One such plate at each side joins the forks of a 1,500 kg pallet truck to the beams that lift them; 400 are needed a year. From the crank shaft's axis, with positions toward the fork tips and up: the 35 mm shaft at 0, 0 pushes away from the tips with 31.1 kN; a 20 mm link pin sits at 0, 255. A 70 mm square lifting beam, carrying 7.9 kN a side, is centred at -140, 421. The heel beam fills 42 to 102 and -20 to 80, and a 6 mm back plate stands on it at 54 to 60. The fork's outer flange starts at 42, between -80 and -20, and is stretched along its lower edge. A keeper for the shaft needs two M8 threads at 24.2, ±18. The plate rises 120 mm under a panel edge at 16 to 20, 507, and may not trap fingers. Guides stand 12 mm outside the fork's flank.

The main loads lie in the plate's own plane, so a flat 10 mm sheet of S355 carries them, and laser cutting gives any outline. It also leaves the 2 mm running gap to the guides.

The shaft's 31.1 kN bears on 35 × 10 mm, or 89 MPa. In front of the bore 44 mm of steel remains, sheared at 35 MPa. The keeper's threads are on the other side, where the bore is unloaded. The bore is finished after welding, in line with the opposite plate.

Behind the heel the plate runs 150 mm along the fork and tapers to 12 mm. It ends 32 mm above the flange's lower edge, so the end of the weld, where cracks start, is away from the most stretched steel.

Under the housing's panel the upper edge is cut down to 361 mm above the shaft. After a 120 mm lift, 26 mm is left, enough for a finger.

The model, in build123d:

```python
"""Frame side.

y runs from the truck's nose toward the fork tips and z up from the floor, so the crank shaft's axis is at y = 750, z = 105.
x = 0 is the middle of the sheet.
"""

import math
from build123d import *

SIDES = (-1, 1)


def outline(*corners):
    """A face from corners (x, y), (x, y, radius) or (x, y, -chamfer)."""
    points, cuts = [Vector(c[0], c[1]) for c in corners], []
    for k, p in enumerate(points):
        size = corners[k][2] if len(corners[k]) > 2 else 0
        a, b = (points[k - 1] - p).normalized(), (points[(k + 1) % len(points)] - p).normalized()
        half = math.radians(a.get_angle(b)) / 2
        leg = size / math.tan(half) if size > 0 else -size
        crown = p + (a + b).normalized() * (size / math.sin(half) - size) if size > 0 else None
        cuts.append((p + a * leg, crown, p + b * leg))
    edges = []
    for (start, crown, end), following in zip(cuts, cuts[1:] + cuts[:1]):
        if crown is not None:
            edges.append(Edge.make_three_point_arc(start, crown, end))
        elif (end - start).length > 1e-6:
            edges.append(Edge.make_line(start, end))
        if (following[0] - end).length > 1e-6:
            edges.append(Edge.make_line(end, following[0]))
    return Face(Wire(edges))


def holes(points, d, mode=Mode.SUBTRACT):
    """Circles in the open sketch."""
    with Locations(*points):
        Circle(d / 2, mode=mode)


BULKHEAD_Y, BULKHEAD_T = (379, 514), (6, 8)
LUG_FACE = BULKHEAD_Y[1] + BULKHEAD_T[1]
REAR_Z = 612
STROKE, LINK_REACH = 120, 200
PIN_D = 20
SHAFT_D = 35
LUG_REACH = 28
HINGE_Y = LUG_FACE + LUG_REACH
PIVOT_Y, CRANK_Z, LINK_Z = HINGE_Y + LINK_REACH, 105, 360
KEEPER, KEEPER_STEP = (20, 60, 5), 3.5  # DIN 15058, one size down so that its screw heads clear the housing; the depth of its step in the shaft
KEEPER_FLAT = SHAFT_D / 2 - KEEPER_STEP  # on the shaft's unloaded side
KEEPER_SCREWS = [(KEEPER_FLAT + 0.2 + KEEPER[0] / 2, s * 18) for s in SIDES]
FORK_TOP = 85
FORK_LOW = 25
FORK_T = 6
FORK_BEND_R = 10
FRAME_T = 10
FINGER_GAP = 26  # between the load frame and the housing, ISO 13854
HEEL_BEAM = (60, 100)
HEEL_WALL = 6
FORK_Y = PIVOT_Y + 42
HEEL_Y, HEEL_TOP = FORK_Y + HEEL_BEAM[0], FORK_TOP + HEEL_BEAM[1]
TOE_L, TOE_H = 150, 12  # each frame side tapers out along its fork, so that its weld ends well above the flange's stretched edge
BACK_Y = FORK_Y + 2 * HEEL_WALL
BACK_T = 6
CYLINDER_Y, CYLINDER_Z, CYLINDER_L = 610, 169, 286
RAM_PIN_Z = CYLINDER_Z + CYLINDER_L
BEAM_W = 70
LUG_FOOT_T = 8
BEAM_Z = RAM_PIN_Z + LUG_REACH + LUG_FOOT_T

front, top, knee = CYLINDER_Y - BEAM_W / 2 - 3, BEAM_Z + BEAM_W + 8, REAR_Z - STROKE - FINGER_GAP
toe, bend = HEEL_Y + TOE_L, FORK_TOP - FORK_T - FORK_BEND_R
with BuildPart() as side:
    with BuildSketch(Plane.YZ):
        add(outline((PIVOT_Y - 62, FORK_LOW + 25, 20), (FORK_Y, FORK_LOW + 5), (HEEL_Y, FORK_LOW + 5, 60), (toe, bend - TOE_H, 5), (toe, bend, 5), (HEEL_Y, FORK_TOP - 2),
                    (HEEL_Y, HEEL_TOP + 12, 15), (BACK_Y + BACK_T, HEEL_TOP + 100, 40), (BACK_Y + BACK_T, knee, 10), (PIVOT_Y + 5, knee, 20),
                    (CYLINDER_Y + 55, top, 20), (front, top, 8), (front, BEAM_Z - 8, 8),
                    (CYLINDER_Y + 40, BEAM_Z - 8, 30), (PIVOT_Y - 62, LINK_Z + 40, 60)))
        holes([(PIVOT_Y, CRANK_Z)], SHAFT_D)
        holes([(PIVOT_Y + y, CRANK_Z + z) for y, z in KEEPER_SCREWS], 8)
        holes([(PIVOT_Y, LINK_Z)], PIN_D)
    extrude(amount=FRAME_T / 2, both=True)

result = side.part
```
